Two of these, one at each end, hang a power strip in a 19-inch rack and close the sides of its case; 40,000 are needed a year. Datum: the case's side face at mid-height, level with the unit's rack face, which is the front of its case and ears; the rack's rails lie behind the ears. The side face runs 224 mm back and is 43.66 mm high. It has M3 threads 27, 112 and 197 mm behind the rack face, 12.83 mm above and below the middle. The rack's screws sit 15.05 mm outward from the side face, 15.875 mm above and below the middle, and the panel must end 23.8 mm outward. Behind the ears there is 7.5 mm of room beside the case, screw heads included; the height limit is 44.45 mm. The unit weighs 3.8 kg, centred 112 mm behind the rack face, and a plug pushed in from behind loads one plate with up to 131 N forward. The plate also earths the case panels to each other.

I make it an L of 1.52 mm DC01 steel, with the rack ear bent from the plate. It is symmetric about mid-height, so one progressive die serves both ends.

Weight puts 66 N on one rack screw, and the push another 66 N. With the ear taken as clamped at both ends, the bend sees 132 N x 12.3 mm / 2 / 8.4 mm³ = 97 MPa. Soft DC01 yields from about 140 MPa.

The rack slots are 10 x 7.1 mm and lie flat, which takes up the scatter between rails. They leave 3.75 mm to the ear's end and 2.4 mm to its upper and lower edges. Six 4 mm holes take the M3 case screws with 0.5 mm of play all round. The plate is powder coated, with bare spots at these holes for the earth bond. The ear's outer corners and the plate's rear corners are rounded by 0.8 mm, because hands hold the unit there.

The part in FreeCAD (millimetres):

```python
"""Side plate. X runs along its height from the middle, Y back from mid-depth, Z outward from the case's side face; the brief's datum is at (0, -112, 0)."""

import FreeCAD as App
import Part
from FreeCAD import Vector

PANEL_W, PANEL_H = 482.6, 43.66
RACK_PITCH_X, RACK_PITCH_Z = 465.1, 31.75
RACK_SLOT_L, RACK_SLOT_W = 10, 7.1
MID = PANEL_H / 2
WIDTH = 435
EAR_R = 0.8
T, BEND_R, DEPTH = 1.52, 1.2, 224  # 16 gauge steel
SCREW_Y, SCREW_Z = (-85, 0, 85), 9  # case screws
M3_CLEAR = 4
FRONT = -DEPTH / 2
REAR = DEPTH / 2
EAR = (PANEL_W - WIDTH) / 2


def edges_at(shape, *midpoints):
    return [e for e in shape.Edges if any(e.CenterOfMass.distanceToPoint(p) < 1e-4 for p in midpoints)]


def slot(x, z):
    r = RACK_SLOT_W / 2
    h = (RACK_SLOT_L - RACK_SLOT_W) / 2
    a = Vector(x - r, FRONT, z - h)
    b = Vector(x - r, FRONT, z + h)
    c = Vector(x + r, FRONT, z + h)
    d = Vector(x + r, FRONT, z - h)
    wire = Part.Wire([
        Part.LineSegment(a, b).toShape(),
        Part.Arc(b, Vector(x, FRONT, z + h + r), c).toShape(),
        Part.LineSegment(c, d).toShape(),
        Part.Arc(d, Vector(x, FRONT, z - h - r), a).toShape(),
    ])
    return Part.Face(wire).extrude(Vector(0, T, 0))


profile = [(FRONT, 0), (REAR, 0), (REAR, T), (FRONT + T, T), (FRONT + T, EAR), (FRONT, EAR), (FRONT, 0)]
plate = Part.Face(Part.makePolygon([Vector(-MID, y, z) for y, z in profile])).extrude(Vector(PANEL_H, 0, 0))
plate = plate.makeFillet(BEND_R + T, edges_at(plate, Vector(0, FRONT, 0)))
plate = plate.makeFillet(BEND_R, edges_at(plate, Vector(0, FRONT + T, T)))
corners = [Vector(s * MID, y, z) for s in (-1, 1) for y, z in ((FRONT + T / 2, EAR), (REAR, T / 2))]
plate = plate.makeFillet(EAR_R, edges_at(plate, *corners))

# EIA-310 slots
slots = [slot(s * RACK_PITCH_Z / 2, (RACK_PITCH_X - WIDTH) / 2) for s in (-1, 1)]
holes = [
    Part.makeCylinder(M3_CLEAR / 2, T, Vector(s * (MID - SCREW_Z), y, 0))
    for s in (-1, 1)
    for y in SCREW_Y
]

result = plate.cut(slots + holes)
Part.show(result)
```
